A small lidar looks out over the front of a vehicle's body, with its lower third sunk through a cut-out in the 2 mm top sheet. We need what it stands on. Its base is 50 mm square and must sit 22 mm below the sheet's underside. There are two M3 threads in its foot, 18 mm ahead of and behind its centre, and two cables leave its rear face 12 mm above the foot. Under the sheet, four M3 studs stand on a rectangle 36 mm fore and aft by 84 mm across, centred on the lidar, with 6 mm of thread showing. The lidar weighs 130 g, is lowered in from above, and mustn't shake loose while driving. One per vehicle.

A hat-shaped strip hangs from the studs: two brims under the sheet, two legs, and a floor 22 mm down. Front and rear stay open, so the cables run straight out of the back.

Its width follows from the bends. The legs stand 56 mm apart inside, and with 2 mm bend radii that leaves 52 mm of flat floor for the 50 mm base. The brims reach 49 mm from the centre, enough for the nuts on studs at 42. Fore and aft the strip is 56 mm, a little longer than the lidar.

For 130 g, 2 mm DC01 is ample. It also leaves 4 mm of each stud for a locking nut. The part is laser-cut with all six 3.4 mm holes, bent four times and zinc plated. The two foot screws go in from below, with thread lock, as they alone hold the lidar down.

The model, in CadQuery:

```python
"""Lidar bracket. z = 0 is the top of its floor, where the lidar stands; the sheet's underside is at z = 22.

SHOULDER_Z (the sheet's top) and LIDAR_Z (the lidar's foot) are heights above the ground.
"""

import cadquery as cq

SIDES = (-1, 1)  # left, right; also front, rear
CORNERS = [(-1, -1), (-1, 1), (1, -1), (1, 1)]
CLEAR = {3: 3.4, 4: 4.5, 5: 5.5, 6: 6.6}  # clearance holes
BEND_R = {1.5: 1.5, 2: 2, 3: 3, 4: 4, 5: 6, 6: 8}  # inside bend radius for each thickness
SHOULDER_T = 2
SHOULDER_Z = 276
LIDAR_SIDE = 50
LIDAR_Z = 252
LIDAR_STUDS, LIDAR_FOOT_PITCH = (36, 84), 36
THIN = 2  # light brackets


def grid(across, along, x=0, y=0):
    """The four corners of a rectangle about x, y."""
    return [(x + sx * across / 2, y + sy * along / 2) for sx, sy in CORNERS]


def bends(body, *heights):
    """The sheet's edges along x at these heights, without those at the brim's ends."""
    return body.edges("|X").filter(
        lambda e: abs(e.Center().y) < brim - 1 and any(abs(e.Center().z - z) < 0.01 for z in heights)
    )


LIDAR_HANG = SHOULDER_Z - SHOULDER_T - LIDAR_Z

leg, brim, top = LIDAR_SIDE / 2 + 4, LIDAR_STUDS[1] / 2 + 7, LIDAR_HANG - THIN / 2
inner, outer = leg - THIN / 2, leg + THIN / 2

bracket = (
    cq.Workplane("YZ")
    .polyline([
        (-brim, LIDAR_HANG), (-inner, LIDAR_HANG), (-inner, 0),
        (inner, 0), (inner, LIDAR_HANG), (brim, LIDAR_HANG),
        (brim, top - THIN / 2), (outer, top - THIN / 2), (outer, -THIN),
        (-outer, -THIN), (-outer, top - THIN / 2), (-brim, top - THIN / 2),
    ])
    .close()
    .extrude(28, both=True)
)
bracket = bends(bracket, 0, top - THIN / 2).fillet(BEND_R[THIN])
bracket = bends(bracket, -THIN, LIDAR_HANG).fillet(BEND_R[THIN] + THIN)

bracket = (
    bracket.copyWorkplane(cq.Workplane("XY", origin=(0, 0, LIDAR_HANG)))
    .pushPoints(grid(*LIDAR_STUDS) + [(side * LIDAR_FOOT_PITCH / 2, 0) for side in SIDES])
    .hole(CLEAR[3])
)

result = bracket
```
